- A lid for the open channel along the top of a cylinder's sliding table. A thin steel band runs in the channel, and chips must not fall on it.
- Channel: 19.0 mm wide at the table's top face. Its side walls lean outward by 10° on the way down to ledges 3.8 below the top.
- The table is 98 long; covers screwed to both ends close the channel there.
- The customer's load plate lies flat on the table's top face and must not rest on the lid.
- The band's crest stays about 9 below the top face.
- No load beyond handling. It should stay in place without tools when no load plate is fitted.
- 6000 a year.

The walls lean outward, so a lid with legs at the same angle can slide in from the end and then can't lift out. The end covers keep it there, and it needs no screws or glue.

I stamp it from 0.4 mm stainless 304 and fold two edges. Sheet this thin leaves the channel free, and it needs no paint where chips would scratch it. The inside fold radius is 0.4 mm, equal to the thickness.

The legs flare by 10° and stand on the ledges. Across their feet the lid measures 20.2 mm against the 19.0 mm mouth, which is what holds it. It has 0.05 mm of clearance to each wall, enough to slide without much rattle.

The top lies 0.25 mm under the table's face, so a flat load plate bears on the table only. At 97.8 mm long it leaves 0.1 mm at each end.

The part in build123d (millimetres):

```python
"""Top cover 25.

x runs across, y along the table from its middle and z up from the cylinder's mounting face: the table's top face is at z = 54.
"""

from collections import namedtuple
from math import cos, radians, sin, sqrt, tan
from types import SimpleNamespace
from build123d import *

Thread = namedtuple("Thread", "d pitch drill")
M3, M4, M5, M6 = Thread(3, 0.5, 2.5), Thread(4, 0.7, 3.3), Thread(5, 0.8, 4.2), Thread(6, 1, 5)
M2_5 = Thread(2.5, 0.45, 2.05)
RP_8, RP_16 = Thread(9.73, 0.907, 8.6), Thread(7.72, 0.907, 6.6)
SIZES = dict(
    bore=(25, 16),
    axis_z=(20, 14),
    dead_length=(220, 160),  # overall length less the stroke
    # Tube
    tube_w=(46, 32),
    tube_h=(38.5, 26),
    tube_floor=(0.8, 0.5),  # the tube clears the mounting face
    sole=((5, 14, 1.2), (3.5, 9.7, 0.8)),  # relief in the underside: from x, to x, depth
    foot_groove=((4, 3), (2.8, 2.2)),  # for side supports: lower edge, depth
    switch_groove=((21.5, 4.2, 3), (14.6, 4.2, 3)),  # for 4 mm round switches: height, diameter, mouth
    lead_groove=((15, 4.2, 3), (10, 2.4, 1.8)),
    shoulder=((26, 29.5), (18.2, 19.2)),  # height at the side and at the waist
    flange_w=(40, 28),
    flange_edge=(2.5, 1.5),
    undercut=(3, 2),  # 45 degree face for the adjuster's clamps
    land=(1.6, 1.5),
    recess_w=(15.4, 9.4),
    seat_z=(36.3, 24.4),  # the dust band lies here
    magnet_strip=((3, 1.2), (1.8, 1)),
    slot_w=(4.4, 3.4),
    slot_step=((3.2, 0.4, 1.5), (2.45, 0.2, 0.8)),  # half width, foot and roof above the bore
    slot_lead=((0.2, 0.5), (0.15, 0.3)),  # leads the belt's legs into the slot: width, height
    passage=((14.5, 10, 4.5), (9.5, 6.8, 3)),  # x, z, diameter
    tie_thread=(M4, M3),
    tie_length=(35, 25),
    tie_top=((13, 32), (9, 21.3)),
    tie_bottom_z=(4.3, 3.2),
    # Seal belt and dust band but for the band's width
    belt_w=(9.2, 6.6),
    belt_web=((1.6, 2), (1, 1.3)),  # thickness at the legs and at its crown
    belt_h=(2.8, 1.6),
    belt_leg=(0.8, 0.6),
    leg_tip=((0.3, 0.5), (0.3, 0.35)),  # taper: width, height
    belt_wave=((-8.2, 20, 25, 57), (-5.4, 20, 16, 42.5)),  # rise, angle, radius, reach
    band_w=(14.6, 8.6),
    band_wave=((8.6, 12, 50), (6, 12, 40)),  # rise, angle, radius
    band_tuck=(11, 9),  # length inside each head cover
    # Head cover
    cover_l=(30, 20),
    cover_w=(53, 37),
    cover_h=(39, 27),
    crown_h=(40.5, 28),
    crown_w=(26, 16),
    mount_x=(21, 15),
    mount_in=(7, 3.5),
    mount_d=(5.6, 3.5),
    mount_sink=((9, 5.5), (6, 3.5)),
    foot_thread=((M6, 9.5, 5), (M5, 10, 16.5)),  # mounting from below: thread, depth, y
    set_screw=((M3, 4), (M2_5, 3)),  # thread, length
    band_screw=((5.5, 5), (2.5, 5)),  # x, y
    belt_screws=((17, 25), (15,)),
    spigot_l=(9, 7),
    tunnel_drop=(1.2, 0.9),  # floor of the belt's tunnel under the top of the bore
    port=((RP_8, 7.5), (M5, 5)),  # thread, depth
    bottom_port=((RP_16, 7.5), (M5, 5)),
    port_y=(14, 10.3),
    port_z=((26, 9), (18, 6)),  # this end's chamber, the far chamber: fittings with 14 and 10 mm hexagons turn side by side
    gallery_z=(20, 15.5),
    end_port_x=(12, 8.5),
    bottom_port_x=(9, 6.5),
    duct_d=(4, 2.5),
    passage_ring=((5, 1.2), (3, 1)),
    pockets=(  # face, cover, two centres (x toward the ports, z or y), width, depth
        [("end", "both", (-12, 9), (-12, 22.5), 7.5, 10.5), ("end", "near", (11.5, 20), (12, 22.6), 7.5, 12), ("end", "far", (12, 9), (12, 22.5), 7.5, 12),
         ("end", "near", (-3, 11.2), (3, 11.2), 3.6, 18), ("end", "far", (-3, 11.2), (0.5, 11.2), 3.6, 18), ("end", "near", (10.5, 18), (14.3, 18), 4.4, 20),
         ("base", "both", (-20.5, 13.5), (-20.5, 14.5), 7, 31), ("base", "both", (-12, 5.2), (-8.6, 5.2), 6, 24),
         ("base", "near", (7, 4.6), (7, 7), 5.8, 15), ("base", "far", (7, 4.5), (7.5, 13), 5.8, 15), ("base", "far", (8, 11), (8, 13), 4.6, 19.5), ("base", "far", (21.2, 13), (21.2, 15), 6, 19),
         ("seat", "both", (12.3, 31.2), (14, 32.2), 6, 12), ("seat", "both", (-12.3, 31.2), (-14, 32.2), 6, 12), ("seat", "both", (17, 26.2), (18, 26.2), 4, 7),
         ("seat", "both", (17.8, 36.3), (18.3, 36.3), 2.4, 11), ("seat", "both", (-17.8, 36.3), (-18.3, 36.3), 2.4, 11), ("seat", "both", (-19, 17.5), (-18.5, 25), 6, 8),
         ("spigot", "both", (5.4, 25.2), (4.6, 25.9), 3.6, 15), ("spigot", "both", (-0.5, 12.5), (0.5, 12.5), 3.6, 15)],
        [("end", "both", (-8, 6), (-8, 14), 5.5, 5.5), ("end", "near", (7.2, 14.6), (8.2, 14.6), 4.4, 6.5), ("end", "far", (8, 6), (8, 14), 5.5, 6.4),
         ("base", "both", (-13.8, 4.5), (-13.8, 9.5), 5, 20), ("base", "both", (-7.5, 3.8), (-5.4, 3.8), 4.2, 16), ("base", "both", (5, 3.6), (5, 6), 3.6, 10),
         ("base", "far", (14.4, 4), (14.4, 9.5), 4.2, 9.5), ("end", "both", (-1.5, 9.5), (1.5, 9.5), 3.4, 10)]),
    # Air cushion
    boss_d=(8, 6),
    boss_bore=(4.2, 2.4),
    boss_l=(21, 17),
    boss_root=(9, 7.5),
    boss_ring=((5.8, 0.9), (3.8, 0.9)),
    bleed=((8, 2, 5), (5, 1.2, 2.8)),  # x, diameter, and the spot face that lets air past the piston's land
    needle_y=(4.5, 4),
    needle_body=((2.2, 7), (2, 5.6)),  # depths under the cover's side face
    needle_thread_end=(14, 11),
    needle_cone=((18.2, 23), (12, 16.5)),
    needle_seat=((20.5, 2), (14.6, 1.5)),  # depth, diameter
    # Table and yoke
    table_l=(110, 80),
    table_w=(42, 30),
    table_h=(54, 37),
    table_gap=(1, 0.8),
    load_holes=((30, 60, M5, 9), (20, 40, M4, 6)),
    bracket_hole=((46.7, M5, 9, 10, 2), (32.5, M4, 5, 6.5, 1)),  # floating bracket: height, thread, depth, counterbore
    top_cover_w=(19, 13),
    top_cover_h=(3.8, 3),
    channel_floor=(43.5, 29.2),
    neck_w=(3.6, 2.7),
    barrel=((23.5, 14, 60), (15, 8.5, 42)),  # outside, bore, length
    bearing=((10.5, 16, 40.6), (6.6, 10.4, 27.9)),  # from x, to x, top
    wiper_x=(19.1, 13.1),
    roller=((6, 7), (4, 4)),
    roller_pin=((3, 12), (1.5, 6)),
    separator_l=(11, 8),
    peg=((36.5, 2, 4), (24.3, 1.5, 3)),  # height, diameter, length
    # Piston
    head_l=(9, 7),
    stem_d=(18, 11.3),
    plug_l=(14, 10),
    cross_pin=((3, 22, 1.2), (2, 14, 1)),  # diameter, length, drop under the axis
    piston_seal=((19, 3.2), (12, 2.5)),  # bore, width
    cushion_seal=((12, 3), (9, 2.3)),  # outside, width
    wear_land=(7, 5.5),
    wear_lug=((3, 2), (3, 1.5)),  # keys the wear ring to the barrel: width, length
    magnet=((7, 6, 1.5), (5, 4, 1)),  # length, width, thickness
    # Table end cover
    end_screw=((15.5, 46.7, M4, 12), (11, 32.2, M3, 10)),
    end_sink=((9.3, 3), (6.2, 2)),
    spacer_d=(6, 4.6),
    centre_hole=(6, 4.3),
    key=((5, 20, 3), (4, 14, 4)),  # height, length, thickness
    scraper_ears=((18.4, 39.4, 42.4), (12, 26.8, 28.6)),  # width, underside, top
)
B25, B16 = (SimpleNamespace(**{name: pair[k] for name, pair in SIZES.items()}) for k in (0, 1))
OVERTRAVEL = 0.4  # at each end: the stroke's tolerance is +1.8/0
SHEET_T, SHEET_R, SHEET_FLARE = 0.4, 0.4, 10  # top cover
END_COVER_T = 6
PLAY = 0.1  # on each side of a moulded piece
CAP_HEADS = {3: (5.5, 3, 2.5), 4: (7, 4, 3)}  # ISO 4762: diameter, height, key
for s in (B25, B16):
    s.radius = s.bore / 2
    s.bore_top = s.axis_z + s.radius
    s.lip_z = s.axis_z + sqrt(s.radius**2 - (s.belt_w / 2) ** 2)
    s.land_x = s.flange_w / 2 - s.land
    s.spigot_d = s.bore - 0.1
    s.piston_face = s.dead_length / 2 - s.cover_l - s.spigot_l - OVERTRAVEL
    s.head_back = s.piston_face - s.head_l
    s.yoke_l = s.table_l - 2 * END_COVER_T
    s.neck_end = s.barrel[2] / 2
    s.pin_y = s.neck_end - s.plug_l / 2
    s.roller_z = s.seat_z + s.band_wave[0] - s.roller[0] / 2
    s.ties = [(-s.tie_top[0], s.tie_top[1]), s.tie_top, (0, s.tie_bottom_z)]
    s.tie_sink = (CAP_HEADS[s.tie_thread.d][0] + 0.5, CAP_HEADS[s.tie_thread.d][1] + 0.4)
    s.duct_z = s.port_z[0] - (s.port[0].drill - s.duct_d) / 2 + 0.1
    s.magnet_y = s.head_back - s.magnet[0] / 2 - PLAY
    s.waist_r = s.radius - 0.55


def both_sides(half):
    return [*half, *((-x, z) for x, z in reversed(half) if x)]


def across(y=0):
    """The cross-section plane at y: its sketches read (x, z)."""
    return Plane.XZ.offset(-y)


def top_cover_line(s):
    """Right half of the sheet's middle line, as (x, z): the corner and the leg's foot."""
    lean = radians(SHEET_FLARE)
    top, foot = s.table_h - 0.25 - SHEET_T / 2, s.table_h - s.top_cover_h + SHEET_T / 2 * sin(lean)
    x_at = lambda z: s.top_cover_w / 2 + (s.table_h - z) * tan(lean) - (SHEET_T / 2 + 0.05) / cos(lean)
    return (x_at(top), top), (x_at(foot), foot)


s = B25

corner, foot = top_cover_line(s)
with BuildPart() as cover:
    with BuildSketch(across()):
        with BuildLine():
            FilletPolyline(*both_sides([foot, corner]), radius=SHEET_R + SHEET_T / 2)
        trace(line_width=SHEET_T)
    extrude(amount=s.yoke_l / 2 - 0.1, both=True)

result = cover.part
```
